Job: close each end of a servo rotor's core, clamp its sheets, and anchor the edge of the glass bandage that holds the magnets. The core's end face is the datum, outward positive, in mm.

- Core: 110 across, with eight 4.5 holes on radius 48.
- Four M4 rods run through both plates. Their lock nuts, at one end only, are 7 across flats and 4.2 high.
- Magnets: 116 across. The bandage, 0.3 thick, runs on past them and must be drawn inward at its edge.
- A thin steel cup, 115.06 inside, slips over that edge from 3.5 to 12.
- At the front, a fixed bearing hub 90 across reaches to 6 from the core. At the rear, the brake's flange, 96 across, starts at 14.9.
- Must not short the magnets' field. 5,000 rpm.
- 12,000 a year.

Aluminium leaves the magnets' field alone and adds little inertia, so the plate is 6061-T6, turned from tube and parted off.

The section is an L. A 5 mm web, bored to 88, takes the rods and stops short of the bearing hub. The rim, 12 mm high and 108 inside, stands round that hub with 9 mm to spare and leaves the nuts 2 mm of room.

Outside, the rim starts at 116, level with the magnets, and slopes down by 0.8 mm in radius to a groove from 3.5 to 9 mm. The bandage follows the slope into the groove, and a small lip beyond marks its end. With the cup over it, the edge cannot lift.

Four holes are tapped M4 and four are plain, in turn. Rods screw into one plate; the other, turned by 45°, offers plain holes for the nut end. One piece therefore serves both ends.

The part in FreeCAD (millimetres):

```python
"""End plate. Four plain and four tapped holes: one piece serves both ends."""

import math

import FreeCAD as App
import Part
from FreeCAD import Vector

MAGNET_T = 3
CORE_D = 110
ROD_R = 48
RODS = 4
MAGNET_R = CORE_D / 2 + MAGNET_T
BANDAGE_T, BANDAGE_DROP = 0.3, 0.8
END_PLATE_BORE, END_PLATE_WEB, END_PLATE_RIM_D, END_PLATE_HEIGHT, END_PLATE_LIP = 88, 5, 108, 12, 9
RING_START = 3.5
RING_BEND = 1.5
CLEAR = {3: 3.4, 4: 4.5, 5: 5.5, 6: 6.6, 8: 9}


def section(*points):
    """Half a section (r, z) to revolve about z."""
    corners = [Vector(r, 0, z) for r, z in points]
    return Part.Face(Part.makePolygon(corners + corners[:1]))


def end_plate_profile():
    """(r, z) of the end plate's outside, from the core's face."""
    groove, lip = MAGNET_R - BANDAGE_DROP, MAGNET_R - BANDAGE_DROP + BANDAGE_T - 0.1
    return [(MAGNET_R, 0), (MAGNET_R, 1), (groove, RING_START), (groove, END_PLATE_LIP), (lip, END_PLATE_LIP + lip - groove), (lip, END_PLATE_HEIGHT - RING_BEND),
            (lip - RING_BEND, END_PLATE_HEIGHT)]


def rod_holes(radius, start=0):
    """Drills for one set of rods, the first at the start angle."""
    angles = [math.radians(start + i * 360 / RODS) for i in range(RODS)]
    return [Part.makeCylinder(radius, END_PLATE_HEIGHT + 2, Vector(ROD_R * math.cos(a), ROD_R * math.sin(a), -1)) for a in angles]


rim, bore = END_PLATE_RIM_D / 2, END_PLATE_BORE / 2
plate = section((bore, 0), *end_plate_profile(), (rim, END_PLATE_HEIGHT), (rim, END_PLATE_WEB), (bore, END_PLATE_WEB)).revolve(Vector(0, 0, 0), Vector(0, 0, 1), 360)
plate = plate.cut(rod_holes(2) + rod_holes(CLEAR[4] / 2, 180 / RODS))

result = plate
Part.show(result)
```
